Five cross bars carry the battery pans of a small tracked vehicle, 1,000 a year. Measured from the vehicle's centre line, three of them rest on lengthwise beams whose tops run from 211 to 281 mm out on each side. The other two are welded between upright plates whose inner faces are 255 mm out. There is 25 mm of height between beam and pan. Each pan is 2 mm sheet, held by M6 screws 150 mm either side of the centre line, and the fitter can reach the far end of a screw only from below. The worst bar carries two 32 kg batteries, with bumps tripling the load to 1.9 kN. It works outdoors and is coated with the welded frame.

One length should serve all five places, so I cut every bar to 510 mm: it just fits between the plates and overlaps each beam by 44 mm. The height is given as 25. A 50 x 25 x 2 tube lying flat gives the pan a broad seat and a section modulus of about 2,370 mm³. With 1.9 kN in the middle of the 422 mm between the beams, the stress is 85 MPa, well inside S235.

The M6 nut has to bear on the top wall alone, because clamping through both walls would squeeze the tube. I drill 6.6 mm for the screw and open the bottom wall to 18 mm beneath it, so that nut and socket go up inside. The same openings vent the tube during welding and coating. The bar is sawn, deburred by 0.3 mm at the ends and drilled in a jig.

The part in CadQuery (millimetres):

```python
"""Bearer."""

import cadquery as cq

SIDES = (-1, 1)
DEBURR = 0.3  # off the sawn ends of the tubes, by hand, before they go into the welding jig
BAY_W = 430
RAIL = (40, 60, 2.5)
BEARER = (50, 25, 2)
RAIL_OUT = BAY_W / 2 + RAIL[0]
BEARER_L, BEARER_HOLE_Y, NUT_ACCESS_D = 2 * RAIL_OUT, 150, 18  # the trays' nuts sit inside the bearers
CLEAR = {3: 3.4, 4: 4.5, 5: 5.5, 6: 6.6, 8: 9, 10: 11}  # clearance holes

BEARER_HOLES = [(s * BEARER_HOLE_Y, d, through) for d, through in ((CLEAR[6], True), (NUT_ACCESS_D, False)) for s in SIDES]
section = BEARER
length = BEARER_L
holes = BEARER_HOLES

width, height, wall = section
bore = (
    cq.Workplane("XY")
    .box(length, width - 2 * wall, height - 2 * wall)
    .edges("|X")
    .fillet(0.5 * wall)
)
part = (
    cq.Workplane("XY")
    .box(length, width, height)
    .edges("|X")
    .fillet(1.5 * wall)
    .faces("<X or >X")
    .edges()
    .chamfer(DEBURR)
    .cut(bore)
)
for x, d, through in holes:
    part = part.cut(
        cq.Workplane("XY", origin=(x, 0, -height / 2))
        .circle(d / 2)
        .extrude(height if through else wall)
    )

result = part
```
